Three soft glowing spikes stick out of a toy robot's head through round openings of 9.9, 9.9 and 8.9 mm at the roof's outside, front to back, 17.7 mm apart along the middle of the roof. The roof is 2 mm thick, and the openings' diameters grow inward by 0.45 mm for each mm of depth. Datum: a plane under the roof, below the middle opening, that falls 6 degrees to the back; the roof's outside lies 3.1 to 3.8 mm above it at the openings and 2.4 mm at the back end of the lamp board, and the spikes stand upright. A lamp board of 14 x 48 x 1 mm carries a light below each spike and has 2 mm holes at (-4, -21) and (4, 21), across and along. Notched ribs reach in from both sides at 8 mm before and behind the datum; their slots begin 5 mm from the middle and are open from 0.1 mm above the plane to 3.7 mm below it. A child may pull any spike with 90 N. Spikes may rise 12 mm over the roof. Yearly need: 100,000.

Spikes for children must bend, pass light and not come out. A milky TPE does the first two, and moulding all three on one flange does the third, because the flange is wider than the openings.

The flange is 14 x 48 mm and 2.6 mm thick. With the 1 mm board under it the stack is 3.6 mm, which the 3.8 mm slots hold at both sides. Two pegs of 2.25 mm squeeze into the board's 2 mm holes, so both go in as one unit.

The spikes are paraboloids, 9.2, 8.8 and 7.3 mm above the roof, and clear their openings by 0.2 mm at the roof's outside and about 0.1 mm at its inside. They are hollow with walls of about 1.3 mm, and 2 mm at the tips, so the light gets through and the piece cools quickly. The flange is hollowed by 1.2 mm for the lamps.

At 90 N, held half way up, the smallest spike carries about 4.5 MPa. It will stretch a lot, so whether the flange stays behind the roof needs a test.

The model, in CadQuery:

```python
"""Crest. The flange's top lies in the brief's datum, with x to the robot's left, y back along the datum and z square to it.
SPIKES and CREST_AT count from the middle of the robot's axle instead, with z upright like the spikes."""

import math
import cadquery as cq

SPIKES = [(-19, 114.7, 9.5, 4.8), (-1.3, 113, 9, 4.8), (16.4, 109, 7.5, 4.3)]  # y, tip z, height, root radius
CREST_AT, CREST_TILT, CREST_SIZE, CREST_FLANGE = (-1.3, 100.4), 6, (14, 48), 2.6
CREST_PEG_D = 2
CREST_SQUEEZE = 0.25
LAMP_THICK = 1.0


def slope(angle):
    return math.tan(math.radians(angle))


def spikes(inset):
    """The three paraboloid spikes, less a skin that is thicker at the tips, down into the flange."""
    solids = []
    for y, tip, height, radius in SPIKES:
        length = tip - CREST_AT[1] + (y - CREST_AT[0]) * slope(CREST_TILT) + (2.4 if inset else 0.7)
        foot = radius * math.sqrt(length / height) - inset
        spike = (
            cq.Workplane("XZ")
            .moveTo(0, -1.4 * inset)
            .bezier([(0, -1.4 * inset), (foot / 2, -1.4 * inset), (foot, -length)])
            .lineTo(0, -length)
            .close()
            .revolve(360, (0, 0, 0), (0, 1, 0))
        )
        solids.append(
            spike.translate((0, y - CREST_AT[0], tip - CREST_AT[1])).rotate((0, 0, 0), (1, 0, 0), CREST_TILT)
        )
    return solids


CREST_PEGS = [(way * 4, way * (CREST_SIZE[1] / 2 - 3)) for way in (-1, 1)]

part = (
    cq.Workplane("XY", origin=(0, 0, -CREST_FLANGE))
    .box(*CREST_SIZE, CREST_FLANGE, centered=(True, True, False))
    .edges("|Z")
    .fillet(2)
)
for spike in spikes(0):
    part = part.union(spike)

lamp_room = (  # room for the lamps
    cq.Workplane("XY", origin=(0, 0, -CREST_FLANGE))
    .box(CREST_SIZE[0] - 2.4, CREST_SIZE[1] - 2.4, CREST_FLANGE - 1.4, centered=(True, True, False))
    .edges("|Z")
    .fillet(1)
)
part = part.cut(lamp_room)
for spike in spikes(1.4):
    part = part.cut(spike)

pegs = (
    cq.Workplane("XY", origin=(0, 0, -CREST_FLANGE - LAMP_THICK - 0.6))
    .pushPoints(CREST_PEGS)
    .circle((CREST_PEG_D + CREST_SQUEEZE) / 2)
    .extrude(CREST_FLANGE + LAMP_THICK + 0.6 - 1)
)

result = part.union(pegs)
```
